The upper cover of a robot servo closes its gear room, holds the upper pivots and is the face by which the servo is mounted. Heights count from its lower edge, distances rearward from the output axis.

1. The case below is 41 × 21 mm, with a spigot 2.7 mm high set in 1.3 mm from the outline.
2. Mounting face at 15.5 mm. Frame screws, 2 mm tapping, enter from above on 36 × 16 mm, the front pair at -6.5 mm. Case screws of the same size come up the same axes by 6.1 mm.
3. Output bearing 10 × 3 mm, underside at 12.7 mm, 120 N; a 6 mm shaft passes out through a 14 mm opening in the frame.
4. Bushes 5 × 2 mm: at 11 mm, underside 12.45 mm, 170 N; at 20 mm, underside 12.55 mm.
5. Wheels to clear: 15.5 mm across on the output axis, up to 9.65 mm; 15.3 mm across at 11 mm, up to 12.35 mm.
6. A label 14.2 × 16.2 × 0.1 mm, centred at 20.7 mm.
7. 30,000 a year, used dry.

Glass-filled nylon, PA6-GF30, is injection moulded with 0.5° of draft. Walls are 1.2 mm, thinning to about 0.85 mm at the nose, where the output wheel needs a round recess.

The roof rises 2 mm above a ledge and is hollowed beneath. The pivot bosses hang in that space and are tied together by 0.8 mm ribs. The most loaded bush puts 170 / (5 × 1.55) = 22 MPa on its seat, at stall only.

The bearing is pressed in from below against a lip in the raised collar. A 0.2 mm relief keeps the lip off the turning inner ring.

One 1.6 mm pilot runs through each corner. The case screw uses 6.1 mm of it, leaving 9.4 mm for the frame's screw. This saves a second set of columns.

The label sits in a recess 0.15 mm deep, below the surface. Five angle marks fan out behind the output.

The model, in CadQuery:

```python
"""Top case. Its lower edge lies at z = 15 and the output axis at x = -11.5; the rear is toward +x."""

from math import radians, tan
import cadquery as cq

LENGTH, WIDTH, HEIGHT = 41, 21, 30.5
CORNER_R = 1
UPPER_SEAM_Z = 15
LEDGE_Z = 28.5
SEAM_BREAK, LEDGE_R = 0.1, 0.3
DRAFT = 0.5
SLOPE_H, SLOPE_IN = 2, 0.5  # of the roof's long sides
ROOF_W, NOSE_W = 19, 9
BOSS_PITCH_X, BOSS_PITCH_Y, BOSS_D = 36, 16, 4.5
PILOT_D = 1.6  # for 2 mm tapping screws
OUTPUT_X = -11.5
COLLAR_D, COLLAR_H, COLLAR_BORE = 12.5, 1, 6.4
MARK_COUNT, MARK_STEP, MARK_R, MARK_LEN, MARK_W, MARK_DEPTH = 5, 22.5, 10.5, 3, 0.5, 0.2
LABEL_X, RECESS_L, RECESS_W, RECESS_DEPTH = 9.2, 14.4, 16.4, 0.15
TOOL_LINE_Z, TOOL_LINE_STEP = 21, 0.05
WALL, THIN_WALL, RIB = 1.2, 0.8, 1
COLUMN_R, ROOM_R, ROOT_R = 2, 0.5, 0.3  # corner columns and inside corners
LEAD_IN = 0.3
DECK_Z = 17.7  # top of the gear deck
OUTPUT_ROOM_R = 8.15  # round the output wheel
SEAT_WALL, SEAT_PRESS, RING_RELIEF = 1, 0.05, 0.2  # seats of bearings and bushes
END_PLAY, FILM = 0.1, 0.05  # over each gear, and the grease under it
UPPER_BEARING = (6, 10, 3)
RING_T = 0.55
SECOND_PINION, THIRD_WHEEL = (0.3, 10, 0), (0.3, 50, 0.05)
THIRD_PINION, OUTPUT_WHEEL = (0.5, 14, 0), (0.5, 30, 0.04)
BUSH_D = 5
BUSH_LEN = 2
WHEEL_GAP = 0.3  # between wheels that pass over each other: more than two gears can float
FIRST_WHEEL_W, SECOND_WHEEL_W, THIRD_WHEEL_W, OUTPUT_WHEEL_W = 1, 1.3, 2.4, 3.2


def centres(pinion, wheel):
    return pinion[0] * (pinion[1] + wheel[1]) / 2


MIDDLE_X = OUTPUT_X + centres(THIRD_PINION, OUTPUT_WHEEL)
SECOND_X = MIDDLE_X + centres(SECOND_PINION, THIRD_WHEEL)
MOTOR_Z = DECK_Z - WALL
FIRST_Z = MOTOR_Z + BUSH_LEN + FILM
SECOND_Z = FIRST_Z + FIRST_WHEEL_W + WHEEL_GAP
OUTPUT_WHEEL_Z = SECOND_Z + SECOND_WHEEL_W + WHEEL_GAP
GEAR_TOP_Z = OUTPUT_WHEEL_Z + OUTPUT_WHEEL_W + WHEEL_GAP + THIRD_WHEEL_W
PIN_BUSH_Z = GEAR_TOP_Z + END_PLAY
ARBOR_BUSH_Z = PIN_BUSH_Z + END_PLAY  # higher, so that the third wheel passes under it
UPPER_BUSHES = [(MIDDLE_X, PIN_BUSH_Z), (SECOND_X, ARBOR_BUSH_Z)]
UPPER_BEARING_Z = HEIGHT + COLLAR_H - THIN_WALL - UPPER_BEARING[2]
CORNERS = [(sx * BOSS_PITCH_X / 2, sy * BOSS_PITCH_Y / 2) for sx in (-1, 1) for sy in (-1, 1)]

boss_x, boss_y = BOSS_PITCH_X / 2, BOSS_PITCH_Y / 2
lean = tan(radians(DRAFT))
seat_d = UPPER_BEARING[1] - SEAT_PRESS


def level(z, x=0, y=0):
    return cq.Workplane("XY", origin=(x, y, z))


def room_outline(inset):
    """The inside of the case, passing round the four corner columns; inset is its draft at some height."""
    return (
        cq.Sketch()
        .rect(LENGTH - 2 * (WALL + inset), WIDTH - 2 * (WALL + inset))
        .push(CORNERS)
        .circle(COLUMN_R + inset, mode="s")
        .reset()
        .clean()
        .vertices()
        .fillet(ROOM_R - inset)
        .reset()
    )


def attic_outline(inset):
    """The hollow under the roof and the nose; inset is its draft at some height."""
    end_x = boss_x - WALL
    return (
        cq.Sketch()
        .rect(2 * (end_x - inset), ROOF_W - 2 * (THIN_WALL + inset))
        .push(CORNERS)
        .circle(COLUMN_R + ROOM_R + inset, mode="s")
        .reset()
        .clean()
        .vertices()
        .fillet(ROOM_R - inset)
        .reset()
        .push([(OUTPUT_X, 0)])
        .rect(2 * (OUTPUT_ROOM_R - THIN_WALL - inset), NOSE_W - RIB - 2 * inset)
        .reset()
        .clean()
        .vertices("<X")
        .fillet(ROOM_R - inset)
        .reset()
        # inward corners where the nose meets the roof
        .vertices(cq.selectors.BoxSelector((-end_x - 0.1, -NOSE_W / 2, -1), (-end_x + 0.1, NOSE_W / 2, 1)))
        .fillet(ROOM_R + inset)
        .reset()
    )


def drafted_pocket(outline, z, depth):
    """The room above z, narrowing by the draft, with a radius round its ceiling."""
    ceiling = outline(depth * lean).moved(cq.Location(cq.Vector(0, 0, depth)))
    return (
        level(z)
        .placeSketch(outline(0), ceiling)
        .loft(ruled=True)
        .faces(">Z")
        .edges()
        .fillet(ROOT_R)
    )


def countersunk(x, y, z, d, lead_in):
    """The lead-in cone of a hole of diameter d whose mouth at z opens down."""
    return cq.Workplane(obj=cq.Solid.makeCone(d / 2 + lead_in, d / 2, lead_in, cq.Vector(x, y, z)))


# walls up to the ledge
case = (
    level(UPPER_SEAM_Z)
    .placeSketch(cq.Sketch().rect(LENGTH, WIDTH).vertices().fillet(CORNER_R))
    .extrude(LEDGE_Z - UPPER_SEAM_Z, taper=DRAFT)
    .faces(">Z")
    .edges()
    .fillet(LEDGE_R)
)

# raised roof with sloping sides, its nose, the mounting bosses and the collar
roof = (
    cq.Workplane("YZ")
    .polyline([
        (-ROOF_W / 2 - SLOPE_IN, LEDGE_Z),
        (ROOF_W / 2 + SLOPE_IN, LEDGE_Z),
        (ROOF_W / 2, LEDGE_Z + SLOPE_H),
        (-ROOF_W / 2, LEDGE_Z + SLOPE_H),
    ])
    .close()
    .extrude(boss_x, both=True)
)
nose_x = -LENGTH / 2 + (LEDGE_Z - WALL - UPPER_SEAM_Z) * lean
nose = (
    level(LEDGE_Z - WALL)
    .polyline([(nose_x, -NOSE_W / 2), (-boss_x, -boss_y), (OUTPUT_X, 0), (-boss_x, boss_y), (nose_x, NOSE_W / 2)])
    .close()
    .extrude(HEIGHT - LEDGE_Z + WALL, taper=DRAFT)
)
bosses = level(HEIGHT).pushPoints(CORNERS).circle(BOSS_D / 2).extrude(-(HEIGHT - LEDGE_Z + LEDGE_R))
collar = level(HEIGHT, OUTPUT_X).circle(COLLAR_D / 2).extrude(COLLAR_H)
case = case.union(roof).union(nose).union(bosses).union(collar)
case = case.faces("<Z").edges().chamfer(SEAM_BREAK)

# step of a mould insert across the rear wall
step_x = LENGTH / 2 - (TOOL_LINE_Z - UPPER_SEAM_Z) * lean - TOOL_LINE_STEP
case = case.cut(
    cq.Workplane("XZ")
    .polyline([
        (step_x, TOOL_LINE_Z),
        (LENGTH, TOOL_LINE_Z),
        (LENGTH, HEIGHT),
        (step_x - (HEIGHT - TOOL_LINE_Z) * lean, HEIGHT),
    ])
    .close()
    .extrude(WIDTH, both=True)
)

# label recess and angle marks
case = case.cut(level(HEIGHT, LABEL_X).rect(RECESS_L, RECESS_W).extrude(-RECESS_DEPTH))
fan = MARK_STEP * (MARK_COUNT - 1)
case = case.cut(
    level(HEIGHT, OUTPUT_X)
    .polarArray(MARK_R, -fan / 2, fan, MARK_COUNT)
    .slot2D(MARK_LEN, MARK_W)
    .extrude(-MARK_DEPTH)
)

# gear room, hollowed further at the nose for the output wheel and under the roof
case = case.cut(drafted_pocket(room_outline, UPPER_SEAM_Z, LEDGE_Z - WALL - UPPER_SEAM_Z))
case = case.cut(
    level(UPPER_SEAM_Z, OUTPUT_X)
    .circle(OUTPUT_ROOM_R)
    .extrude(OUTPUT_WHEEL_Z + OUTPUT_WHEEL_W + LEAD_IN - UPPER_SEAM_Z, taper=DRAFT)
)
case = case.cut(drafted_pocket(attic_outline, LEDGE_Z - WALL, HEIGHT - LEDGE_Z))

# upper bearing seat, and the bosses of two pivot bushes with their ribs
case = case.union(
    level(UPPER_BEARING_Z, OUTPUT_X).circle(UPPER_BEARING[1] / 2 + SEAT_WALL).extrude(HEIGHT - UPPER_BEARING_Z)
)
for x, z in UPPER_BUSHES:
    case = case.union(level(z, x).circle(BUSH_D / 2 + WALL).extrude(HEIGHT - WALL - z))
cross_ribs = (
    level(HEIGHT - WALL)
    .pushPoints([(MIDDLE_X, 0), (SECOND_X, 0)])
    .rect(THIN_WALL, ROOF_W - WALL)
    .extrude(-RIB)
)
long_rib = level(HEIGHT - WALL - RIB, OUTPUT_X).box(
    SECOND_X - OUTPUT_X, THIN_WALL, RIB, centered=(False, True, False)
)
case = case.union(cross_ribs.union(long_rib))

case = case.cut(level(UPPER_BEARING_Z - RIB, OUTPUT_X).circle(seat_d / 2).extrude(UPPER_BEARING[2] + RIB))
case = case.cut(level(UPPER_BEARING_Z - RIB, OUTPUT_X).circle(COLLAR_BORE / 2).extrude(HEIGHT))
case = case.cut(countersunk(OUTPUT_X, 0, UPPER_BEARING_Z, seat_d, LEAD_IN))
case = case.cut(  # clears the inner ring
    level(UPPER_BEARING_Z + UPPER_BEARING[2], OUTPUT_X)
    .circle(UPPER_BEARING[0] / 2 + RING_T + LEAD_IN)
    .extrude(RING_RELIEF)
)
for x, z in UPPER_BUSHES:
    case = case.cut(level(z, x).circle((BUSH_D - SEAT_PRESS) / 2).extrude(BUSH_LEN))
    case = case.cut(countersunk(x, 0, z, BUSH_D - SEAT_PRESS, LEAD_IN))

# one pilot hole a corner: the case screw enters from below, the frame's screw from above
for x, y in CORNERS:
    case = case.cut(level(UPPER_SEAM_Z, x, y).circle(PILOT_D / 2).extrude(HEIGHT - UPPER_SEAM_Z))
    case = case.cut(countersunk(x, y, UPPER_SEAM_Z, PILOT_D, LEAD_IN))

result = case
```
